The detachable outer wing of a 14 kg drone carries its load into two tubes. This is the middle one of three ribs on the larger tube, 100 mm outside the wing joint.

Positions are from the leading edge at the joint (y aft) and the chord plane (z up).

- Main tube, 19.9 in diameter, at (104, 6.3); rear tube, 11.9, at (160, 3.8). Both are bonded in.
- Skins 0.93 thick above and below, on a section 248 long whose nose is at y 22; it is 13% thick. The rib supports them back to y 242.
- A servo lead's duct, 9 in diameter, passes at (134, 5.5).
- Foam is poured into the closed wing later and must flow past this rib.
- Load: up to 450 N vertically at the main tube, at 3.8 g, if this rib and the innermost one alone took the joint's bending.
- Number: 120 a year, as light as possible.

A flat profile with accurate bores suits laser-cut birch plywood. At 3 mm thick, the main tube's 450 N presses on its bore with 450 / (20.1 × 3) = 7.5 MPa, so nothing thicker is needed.

The outline is drawn for the rib's outboard face, where the tapering wing is smaller. Otherwise that edge would push the skins out. It stays 1.12 inside the wing's surface: the skin and a 0.19 bond line. The tube holes have 0.2 of play for epoxy.

Three windows save weight, and leave at least 3 mm of ply under the skins. They are 36, 32 and 34 long, ahead of, between and behind the tubes. The middle one also passes the duct, and keeps about 4 mm of wood to each tube hole. Through the others the foam runs on from bay to bay.

CAD program (FreeCAD, mm):

```python
"""Joiner rib, lying flat on z = 0: the part's x is the brief's y (aft), and its y the brief's z (up).

The x given to the aerofoil functions is the distance from the drone's middle.
"""

import math
import FreeCAD as App
import Part
from FreeCAD import Vector

WING_WALL = 0.93
BOND = 0.19
PLY = 3
SLOT_PLAY = 0.2
HALF_SPAN = 1250
JOINT_X = 440
ROOT_CHORD = 270
SWEEP, TIP_START, TIP_ROUND, TIP_RAKE = 0.214, 960, 97, 20
FOIL_X = (0, 0, 0.1, 0.3, 0.6, 1)  # Bezier poles of a surface, in chords
WING_FOIL = {1: (0.037, 0.086, 0.126, 0.087), -1: (0.04, 0.055, 0.051, 0.025)}  # 13% thick, 2.5% camber
EDGE_HALF = 0.5  # half the trailing edge's thickness
MAIN_SPAR, REAR_SPAR = (104, 6.3), (160, 3.8)
JOINER_TUBE = (19.9, 17)
SPAR_TUBE = (11.9, 9)
OUTER_RIBS = (540, 637, 870, 1001)
RIB_END = 242


def bezier(poles, t):
    """Point and direction at t."""
    while len(poles) > 2:
        poles = [a + (b - a) * t for a, b in zip(poles, poles[1:])]
    way = poles[1] - poles[0]
    point = poles[0] + way * t
    way.normalize()
    return point, way


def wing_foil(x, side):
    """Poles (y, height) of the wing's upper (1) or lower (-1) surface at x."""
    tip = max(x - TIP_START, 0) / (HALF_SPAN - TIP_START)
    front = SWEEP * max(x - JOINT_X, 0) + TIP_ROUND * tip ** 2.3
    chord = ROOT_CHORD + TIP_RAKE * tip ** 4 - front
    heights = (0, *(h * (chord + 16 * tip ** 4) for h in WING_FOIL[side]), EDGE_HALF)
    return [Vector(front + u * chord, h, 0) for u, h in zip(FOIL_X, heights)]


def surface_z(foil, x, y, side):
    poles, low, high = foil(x, side), 0, 1
    for _ in range(30):
        t = (low + high) / 2
        low, high = (t, high) if bezier(poles, t)[0].x < y else (low, t)
    return side * bezier(poles, low)[0].y


def foil_points(foil, x, side, inset):
    """One surface of an aerofoil from nose to tail, inset under the outside."""
    poles, points, steps = foil(x, side), [], 14
    sweep = math.hypot(1, foil(x + 0.5, side)[0].x - foil(x - 0.5, side)[0].x)
    for k in range(steps + 1):
        point, way = bezier(poles, (k / steps) ** 1.3)
        point += Vector(way.y * sweep, -way.x, 0) * inset
        points.append(Vector(point.x, side * point.y, 0))
    return points


def foil_section(foil, x, inset, end):
    """A whole aerofoil from its nose to a chord station."""
    surfaces, tail = [], []
    for side in (1, -1):
        points = foil_points(foil, x, side, inset)
        curve = Part.BSplineCurve()
        curve.interpolate(Points=points, Parameters=[float(k) for k in range(len(points))])
        low, high = 0.0, float(len(points) - 1)
        for _ in range(50):
            t = (low + high) / 2
            low, high = (t, high) if curve.value(t).x < end else (low, t)
        surfaces.append(curve.toShape(0.0, low))
        tail.append(curve.value(low))
    upper, lower = surfaces
    return Part.Face(Part.Wire([upper, Part.LineSegment(*tail).toShape(), lower]))


def slot(x, y, width, height, radius):
    """Cutter for a window with rounded corners, centred on (x, y)."""
    box = Part.makeBox(width, height, PLY + 2, Vector(x - width / 2, y - height / 2, -1))
    corners = [e for e in box.Edges if e.BoundBox.ZLength > PLY]
    return box.makeFillet(radius, corners)


WING_ROOM = WING_WALL + BOND


def make_rib(foil, x, room, end, tubes, windows):
    """tubes: (y and z, diameter) of what is bonded in it; windows: (y, length) of lightening holes."""
    rib = foil_section(foil, x, room, end).extrude(Vector(0, 0, PLY))
    cutters = []
    for (y, z), d in tubes:
        cutters.append(Part.makeCylinder((d + SLOT_PLAY) / 2, PLY + 2, Vector(y, z, -1)))
    for y, long in windows:
        top = min(surface_z(foil, x, v, 1) for v in (y - long / 2 + 2, y + long / 2 - 2)) - room - 3
        bottom = max(surface_z(foil, x, v, -1) for v in (y - long / 2 + 2, y + long / 2 - 2)) + room + 3
        cutters.append(slot(y, (top + bottom) / 2, long, top - bottom, min(long, top - bottom) * 0.4))
    return rib.cut(cutters)


OUTER_TUBES = ((MAIN_SPAR, JOINER_TUBE[0]), (REAR_SPAR, SPAR_TUBE[0]))

result = make_rib(wing_foil, OUTER_RIBS[0] + PLY, WING_ROOM, RIB_END, OUTER_TUBES, [(68, 36), (134, 32), (190, 34)])
Part.show(result)
```
